- Turns a bell's yoke when a rope is pulled. Datum: the yoke's swing axis, where the middle line of the lever's foot crosses it.
- Yoke: a steel bar with a flat top 15.5 mm above the axis, 22.5 mm wide between its chamfers. In it is a socket 18.1 mm square with 3.5 mm corner radii, 20 mm deep. A 13 mm hole leads on to the underside, 15.5 mm below the axis, where a spanner can reach.
- Rope: 10 to 12 mm, hanging straight down to one side of the bar.
- Holding the bell at 30° takes 13 Nm and may need 60 N at most.
- A 300 N snatch must bend nothing.
- Nothing may pass 400 mm from the axis.
- Keep it under 1 kg: its inertia slows the bell.
- Outdoors, repainted yearly. Quantity: 60 a year.

At 60 N the reach must be at least 217 mm. I put the eye 297 mm out and 137 mm up, so leverage peaks after 25° of pull and 40 N holds the bell at 30°. The outer edge stays within 354 mm.

The shape bends, tapers and ends in a closed eye, so it is sand cast in ductile iron, lying flat. Round and oval sections draw from the sand. The arm tapers from 19 × 15 to 15 × 9 mm to save weight. A snatch gives 152 MPa at its root and, at worst, 95 Nm or 141 MPa in the 19 mm neck, against a yield of 320.

The 18 mm square foot stops the lever turning. It is 18 mm long, so the collar seats first. An M12 thread is tapped up into it for a stud and nut. The hole ends 4 mm below the collar's top, clear of the neck's bending. The eye's 34 mm opening takes the rope.

The model, in CadQuery:

```python
"""Rope lever."""

import math

import cadquery as cq

BAR_L = 650
BAR_ROWS = [(45, 36, 1), (160, 31, 3.5), (200, 31, 4), (300, 28, 5.5), (BAR_L / 2, 28, 5.5)]
SEAT = BAR_ROWS[1][1] / 2
ROD_D, UPRIGHT, BEND_R, ARM_RISE, DIP_R, DIP = 21, 100, 30, 5, 40, 30
ARM_L = 230
ARM_OVALS = [(ROD_D, ROD_D), (19, 15), (15, 9), (14, 8.5)]  # (depth, width) along knee, arm and dip; a light arm keeps the bell quick
RING_R, RING_D = 22, 10  # closed eye for rope of 10 to 12
COLLAR_AF, COLLAR_H, COLLAR_BOSS, COLLAR_CONE = 28, 10, 36, 3  # the hexagon is milled on a round boss
NECK = [(11.5, SEAT + COLLAR_H), (9.5, SEAT + COLLAR_H + 2.5), (ROD_D / 2, SEAT + COLLAR_H + 5)]  # a smooth cove
SQUARE, SQUARE_R, SQUARE_END = 18, 4, SEAT - 18  # keeps the arm across the yoke
STUD_TAP = 21
STUD_DRILL = 24
STUD_M = 12
STUD_CORE = 10.2


def polar(start, distance, angle):
    """The point at a distance and angle from start, in the YZ plane."""
    a = math.radians(angle)
    return start + cq.Vector(0, distance * math.cos(a), distance * math.sin(a))


def lever_path():
    """The middle line of knee, arm and dip, and the centre of the eye."""
    top = 90 + ARM_RISE
    knee_centre = cq.Vector(0, BEND_R, UPRIGHT)
    knee_end = polar(knee_centre, BEND_R, top)
    arm_end = polar(knee_end, ARM_L, ARM_RISE)
    dip_centre = polar(arm_end, DIP_R, ARM_RISE - 90)
    dip_end = polar(dip_centre, DIP_R, top - DIP)
    edges = [
        cq.Edge.makeThreePointArc(
            cq.Vector(0, 0, UPRIGHT), polar(knee_centre, BEND_R, (180 + top) / 2), knee_end
        ),
        cq.Edge.makeLine(knee_end, arm_end),
        cq.Edge.makeThreePointArc(arm_end, polar(dip_centre, DIP_R, top - DIP / 2), dip_end),
    ]
    return edges, polar(dip_end, RING_R, ARM_RISE - DIP)


def lever_blank():
    """The lever from its seat up, with the collar still round."""
    edges, centre = lever_path()
    blank = (
        cq.Workplane("XZ")
        .moveTo(*NECK[-1])
        .lineTo(ROD_D / 2, UPRIGHT)
        .lineTo(0, UPRIGHT)
        .lineTo(0, SEAT)
        .lineTo(COLLAR_BOSS / 2, SEAT)
        .lineTo(COLLAR_BOSS / 2, SEAT + COLLAR_H - COLLAR_CONE)
        .lineTo(*NECK[0])
        .threePointArc(NECK[1], NECK[2])
        .close()
        .revolve(360, (0, 0, 0), (0, 1, 0))
    )
    for edge, *ovals in zip(edges, ARM_OVALS, ARM_OVALS[1:]):
        sections = []
        for end, (depth, width) in enumerate(ovals):
            tangent = edge.tangentAt(end)
            sections.append(
                cq.Wire.makeEllipse(
                    depth / 2, width / 2, edge.positionAt(end), tangent, cq.Vector(1, 0, 0).cross(tangent)
                )
            )
        blank = blank.union(cq.Workplane(obj=cq.Solid.sweep_multi(sections, edge)))
    eye = cq.Solid.makeTorus(RING_R, RING_D / 2, centre, cq.Vector(1, 0, 0))
    return blank.union(cq.Workplane(obj=eye))


collar_waste = (
    cq.Workplane("XY", origin=(0, 0, SEAT))
    .circle(COLLAR_BOSS)
    .polygon(6, COLLAR_AF / math.cos(math.radians(30)))
    .extrude(COLLAR_H)
)
square = (
    cq.Workplane("XY", origin=(0, 0, SQUARE_END))
    .rect(SQUARE, SQUARE)
    .extrude(SEAT - SQUARE_END)
    .edges("|Z")
    .fillet(SQUARE_R)
)
stud_end = cq.Workplane("XY", origin=(0, 0, SQUARE_END))

result = (
    lever_blank()
    .cut(collar_waste)
    .union(square)
    .cut(stud_end.circle(STUD_M / 2).extrude(STUD_TAP))
    .cut(stud_end.circle(STUD_CORE / 2).extrude(STUD_DRILL))
)
```
